The seals at both ends of a hot quartz plasma tube have to be kept cool. Aluminium plates hold the tube, and a ring of water in each plate should take the heat away before it reaches the seal.

- Place: a round groove in the plate's outer face, mean diameter 220 mm, 8.1 mm wide and 8 mm deep. Other pieces stand on the face beside it, so nothing may rise above the face except at the connections.
- Connections: inlet and outlet are 20 degrees apart on the ring, and their fittings lead upward.
- Heat: 1.5 kW.
- Water: 2 litres a minute, in series with other coolers.
- No joint in the water's way that could leak under the neighbouring parts.
- Quantity: 320 a year, two for each plasma tube.

Heat must cross from the plate into the water, so contact counts. A round tube would touch the square groove only along lines. I use square copper tube, 8 × 8 mm with 1 mm walls. It lies against the groove on three sides and ends flush with the face. Thermal epoxy fills the 0.05 mm at each flank and holds the hoop without clamps.

One length is rolled to a mean radius of 110 mm through 340 degrees, so the ring itself has no joint. The open 20 degrees separate inlet and outlet by 38 mm, which leaves room for the fittings.

The ring alone would stop below the face at both ends, and nothing would lead the water up. So each end has an upright of the same tube, mitred and brazed on, that stands 20 mm above the face. A sleeve over the 8 mm tube would not go into the 8.1 mm groove. Hose fittings do not seal on square tube, so a round hose tail with a square socket is brazed over the top of each upright, where there is room for it. A hood lies 33 mm above the upper plate, and the 13 mm left over an upright are too little for a straight tail. The tail therefore turns sideways, with its axis 24 mm above the face, so that an 8 mm hose reaches up to 28 mm. The two mitred joints lie in the groove, though not under a neighbouring part. All four joints must be tested for leaks before the hoop is bedded.

The passage is 6 × 6 mm, about 36 mm². Two litres a minute flow through it at 0.9 m/s. Taking up 1.5 kW warms that water by 1,500 / (4,186 × 0.033) = 11 K. Copper bends to this radius when soft, and it conducts well.

The model, in build123d:

```python
"""Cooling hoop. Square copper tube, bedded in thermal epoxy: 1.5 kW warms its water by 11 K. A mitred upright at each end leads the water up; the hose tails are left out.

z = 0 is the plate's outer face. The inlet is drawn at 0 degrees and the outlet at 340; the hoop is turned by 220 degrees when it goes into the plate."""

from build123d import *

HOOP_R, HOOP_TUBE, HOOP_ENDS = 110, 8, (220, 200)  # mean radius, side of the tube, angles of inlet and outlet once it lies in the plate
CUT = Mode.SUBTRACT
HOOP_SWEEP = (HOOP_ENDS[1] - HOOP_ENDS[0]) % 360
HOOP_RISE = 20  # the uprights stand so high above the face

with BuildPart() as hoop:
    for side, corner, mode in ((HOOP_TUBE, 1.5, Mode.ADD), (HOOP_TUBE - 2, 0.5, CUT)):  # the tube, then its bore
        half = 57.3 * side / 2 / HOOP_R  # half the side, in degrees of the ring
        with BuildSketch(Plane(Rot(0, 0, -half) * Plane.XZ.location)):
            with Locations((HOOP_R, -HOOP_TUBE / 2)):
                RectangleRounded(side, side, corner)
        revolve(axis=Axis.Z, revolution_arc=HOOP_SWEEP + 2 * half, mode=mode)
        for angle in (0, HOOP_SWEEP):  # the uprights, centred on inlet and outlet; their upright edges are drawn square
            with BuildSketch(Plane(Rot(0, 0, angle - half) * Plane.XZ.location)):
                with Locations((HOOP_R, HOOP_RISE)):
                    Rectangle(side, HOOP_RISE + HOOP_TUBE / 2, align=(Align.CENTER, Align.MAX))
            revolve(axis=Axis.Z, revolution_arc=2 * half, mode=mode)

result = hoop.part
```
